This housing holds the geared drive that moves an arm's carriage along a rack. Datum: the drive's axis at its output face; depths run inward.

It takes a shaft seal 70 × 7 with its back at 8 mm, a bearing 66 × 8 from 10, a reducer ring of 60 against a face at 27.5 (M3 on a 54 circle), a motor unit of 62 from 37.5, and at 81.5 a cover with four M3 on a 68 circle.

The carriage's top lies 17.5 mm below the axis. Its two M6 threads, at depths 22 and 52, and two 5 mm pin holes, at 8 and 76, all lie 62 mm ahead. A pedestal begins 88 mm ahead; rack and rails pass 40.5 mm below.

The rack pushes with up to 1,670 N either way, 42 mm below the axis, and lifts with 610 N. Seawater to 100 m, dry inside, proof 15 bar. 5 a year.

One block of 6061-T6 carries every seat, so bearing, reducer and motor share one axis. It is milled from both faces, the seats are bored, and it is anodised.

The barrel is 74 mm across. That leaves 6 mm of wall round the motor, enough for the cover's M3 threads, and 3.5 mm of air over the rack. At the seal the wall is 2 mm. A 0.9 mm groove in front of the bearing takes a retaining ring.

A lug runs forward along the barrel's whole length, 22 mm high, with its flat face on the carriage. The two pins take the rack's push, so the screws need not hold it by friction. The screws resist tipping about the lug's front edge, 16 mm ahead of them: 610 N × 78 mm + 1,670 N × 24.5 mm = 88 N m, or 5.5 kN shared by two M6. The lug ends 78 mm ahead of the axis, 10 mm short of the pedestal. Radii of 6.5 mm blend it into the barrel.

CAD program (build123d, mm):

```python
"""Slide housing. z runs inward from the output face, y points down, and the lug lies toward -x, which is ahead."""

import math
from collections import namedtuple
from build123d import *

Y = Vector(0, 1, 0)
Z = Vector(0, 0, 1)
UP = (Align.CENTER, Align.CENTER, Align.MIN)
CUT = Mode.SUBTRACT
PITCH = {2.5: 0.45, 3: 0.5, 4: 0.7, 5: 0.8, 6: 1, 8: 1.25, 10: 1.5, 12: 1.75, 16: 2}  # ISO metric coarse
CLEAR = {2.5: 2.9, 3: 3.4, 4: 4.5, 5: 5.5, 6: 6.6, 8: 9, 12: 12.5}
N7 = 0.012
RING_W, RING_DEEP = 2.7, 1.5  # groove of a 2 mm O-ring
GLAND_STUB = 10
DECK_Z = 190
BASE_T = 8
BASE_Z = DECK_Z + BASE_T
BLOCK_H = 28
MODULE = 1.5
PINION_TEETH = 56
PINION_R = MODULE * PINION_TEETH / 2
RACK_H = 15
PINION_AT = (212, 842, BASE_Z + RACK_H - MODULE + PINION_R)
CARRIAGE_T = 10
CARRIAGE_Z = BASE_Z + BLOCK_H
CARRIAGE_TOP = CARRIAGE_Z + CARRIAGE_T
LUG_SCREWS, LUG_PINS, LUG_H, LUG_TOE = [(x, 780) for x in (160, 190)], [(x, 780) for x in (136, 204)], 22, 16  # the pins take the rack's force
HUB_T = 10
BRAKE_T = 9
QUILL_L = 20
CUP_T = 7.5
DOWEL_ANGLE = 30
CAP_ROOM = 8
SNAP_W = 0.9
SNAP_DEEP = 0.75


class Joint(namedtuple("Joint", "size output od width pcd mesh cup boss boss_bore boss_pcd boss_screws pilot dowel bearing race race_w seal motor stack gap bore winding ratio motor_torque hold rated peak")):
    """One size of strain wave joint. Lengths run from the output face inward."""
    r = property(lambda j: j.od / 2 + 7)
    output_pcd = property(lambda j: j.bearing - 12)
    track = property(lambda j: j.bearing + 2)
    dowel_at = property(lambda j: circle_of(j.output_pcd, 1, 0, DOWEL_ANGLE)[0])
    race_seat = property(lambda j: round(j.race - N7, 2))
    race_end = property(lambda j: HUB_T + j.race_w)
    spline = property(lambda j: HUB_T + j.cup)
    set_screw = property(lambda j: (8, 0, j.spline - 3))
    web = property(lambda j: j.spline + j.width + 3.5)
    stator = property(lambda j: j.web + 3 + j.winding)
    collar = property(lambda j: j.web - 3 + QUILL_L)
    brake = property(lambda j: j.collar + CUP_T + 3.5)
    back = property(lambda j: j.brake + BRAKE_T)
    brake_screws = property(lambda j: circle_of(j.od - 4, 3, 0, 30))
    end = property(lambda j: j.back + 7)
    gland = property(lambda j: j.end + CAP_ROOM + GLAND_STUB)


J17 = Joint(17, "17", od=60, width=6.5, pcd=54, mesh=43, cup=17.5, boss=27, boss_bore=11, boss_pcd=19, boss_screws=6, pilot=28, dowel=4, bearing=50, race=61, race_w=5, seal=65,
            motor=50, stack=14, gap=35, bore=26, winding=4, ratio=120, motor_torque=0.42, hold=0.7, rated=31, peak=70)
J17_WIDE = J17._replace(output="17 wide", race=66, race_w=8, seal=70)  # the slide's: a larger bearing for the overhung pinion


def at(origin, z=Z, x=None):
    return Location(Plane(origin=origin, x_dir=x, z_dir=z))


def circle_of(pcd, count, z=0, start=0):
    return [(pcd / 2 * math.cos(a), pcd / 2 * math.sin(a), z) for a in (math.radians(start + 360 * k / count) for k in range(count))]


def rect(x0, x1, y0, y1, r=0):
    return [(x0, y0, r), (x1, y0, r), (x1, y1, r), (x0, y1, r)]


def outline(points):
    """A face through (x, y) or (x, y, corner radius)."""
    if sum(a[0] * b[1] - a[1] * b[0] for a, b in zip(points, points[1:] + points[:1])) < 0:
        points = points[::-1]
    face = Face(Wire.make_polygon([p[:2] for p in points]))
    for r in sorted({p[2] for p in points if len(p) > 2 and p[2]}):
        face = face.fillet_2d(r, [v for v in face.vertices() if any(p[2:] == (r,) and math.dist(p[:2], (v.X, v.Y)) < 1e-4 for p in points)])
    return face


def boss(points, way, d, length, mode=Mode.ADD):
    with Locations(*[at(p, way) for p in points]):
        Cylinder(d / 2, length, align=UP, mode=mode)


def drill(points, way, d, depth):
    boss(points, way, d, depth, CUT)


def tap(points, way, size, depth):
    """A blind thread, with its core hole two pitches deeper."""
    drill(points, way, size, depth)
    drill(points, way, round((size - PITCH[size]) * 20 - 0.01) / 20, depth + 2 * PITCH[size])


def turned(profile, mode=Mode.ADD, place=Location()):
    """Revolves (diameter, z) or (diameter, z, chamfer) about z."""
    plain, points = [Vector(p[0] / 2, 0, p[1]) for p in profile], []
    for k, (p, v) in enumerate(zip(profile, plain)):
        points += [v + (w - v).normalized() * p[2] for w in (plain[k - 1], plain[(k + 1) % len(plain)])] if len(p) > 2 else [v]
    add(Solid.revolve(Face(Wire.make_polygon(points)), 360, Axis.Z).moved(place), mode=mode)


def groove(d, z, deep=RING_DEEP, width=RING_W):
    """The four points of a groove in a turned profile; a negative width runs toward -z."""
    return [(d, z), (d - 2 * deep, z), (d - 2 * deep, z + width), (d, z + width)]


def joint_bore(j, end):
    """Seats of seal, retaining ring, crossed roller bearing, circular spline and motor carrier."""
    recess = j.race_end + 4
    return [(j.seal + 1, 1), (j.seal, 1.5), (j.seal, 8), (j.race_seat, 8, 0.4), *groove(j.race_seat, HUB_T - SNAP_W, -SNAP_DEEP, SNAP_W), (j.race_seat, j.race_end), (j.race - 4, j.race_end), (j.race - 4, recess),
            (j.mesh + 3, recess), (j.mesh + 3, j.spline), (j.od, j.spline), (j.od, j.web), (j.od + 2, j.web), (j.od + 2, end - 0.7), (j.od + 3.4, end)]


def spline_screws(j, z):
    """Eleven of the circular spline's twelve holes; the first takes the motor carrier's pin."""
    return circle_of(j.pcd, 12, z)[1:]


def bore_joint(j):
    turned([(0, 1), *joint_bore(j, j.end), (0, j.end)], CUT)
    tap(spline_screws(j, j.spline), -Z, 3, 6.2)
    tap(circle_of(j.od + 8, 4, j.end, 45), -Z, 3, 7)


def drum(j, plan, blend):
    """A joint's barrel, blended into a neck or foot."""
    with BuildSketch(Plane.XY.offset(1)) as sketch:
        Circle(j.r)
        add(outline(plan))
        fillet([v for v in sketch.vertices() if abs(math.hypot(v.X, v.Y) - j.r) < 1e-4 and abs(v.Y) > 1e-3], blend)
    extrude(sketch.sketch, amount=j.end - 1, dir=Z)


SLIDE_LUG = PINION_AT[2] - CARRIAGE_TOP  # how far the pinion's axis stands over the carriage

reach = PINION_AT[1] - LUG_SCREWS[0][1]
with BuildPart() as housing:
    drum(J17_WIDE, rect(-reach - LUG_TOE, -10, SLIDE_LUG - LUG_H, SLIDE_LUG), 6.5)
    bore_joint(J17_WIDE)
    for holes, d in ((LUG_SCREWS, CLEAR[6]), (LUG_PINS, 5)):
        drill([(-reach, SLIDE_LUG, PINION_AT[0] - x) for x, _ in holes], -Y, d, LUG_H)

result = housing.part
```
